Where a cross beam meets its column, a bolted end plate alone gives the bolts a short lever. This part hangs under the beam, in the plane of its web, and makes the joint deeper.

From the corner between end plate and beam underside:

- the end plate's face runs straight down, and the beam's flange straight out;
- a foot plate, 135 long, 160 wide and 10 thick, lies with its top 130 below the beam, against the end plate;
- stiffeners stand inside the beam 270 out;
- the beam is 152 deep with 9 mm flanges, and the end plate's top pair of bolts sits 191 above its underside.

With the upper bolts sharing it, the corner moment of 12 kN m pushes about 45 kN along the foot plate, which this part must lead into the beam. It is painted and stays indoors. The frame has four, so 240 are needed a year.

The job is to carry a thrust from the foot plate up into the beam, which is shear in one plane. A single flat web does it, laser-cut from 10 mm S235 and welded along its edges.

Over the foot plate it is a full 130 deep and 135 long. The 45 kN passes through 135 x 10 mm, which is 33 MPa. From there the lower edge slopes up to the stiffeners at 270, so the beam's depth changes gradually and the joint ends where the beam is stiffened.

The thin end keeps an upright edge of 10 mm. A sharp point there would burn away in welding.

The depth pays off at the bolts. If the top pair took the moment alone, it would pull with 37 kN at 326 above the foot plate, in place of 64 kN at 187 above the beam's own flange.

The part in build123d (millimetres):

```python
"""Haunch."""

from build123d import *

RIB_T = 10
HAUNCH_LENGTH, HAUNCH_FOOT, HAUNCH_DEPTH = 270, 135, 130


def outline(points, r=0, plane=Plane.XY):
    """A polygon, with its corners rounded to r."""
    if sum(a[0] * b[1] - a[1] * b[0] for a, b in zip(points, [*points[1:], points[0]])) < 0:
        points = points[::-1]
    with BuildSketch(plane) as sketch:
        Polygon(*points, align=None)
        if r:
            fillet(sketch.vertices(), r)
    return sketch.sketch


with BuildPart() as piece:
    extrude(outline([(0, 0), (-HAUNCH_LENGTH, 0), (-HAUNCH_LENGTH, -RIB_T), (-HAUNCH_FOOT, -HAUNCH_DEPTH), (0, -HAUNCH_DEPTH)]), RIB_T)

result = piece.part
```
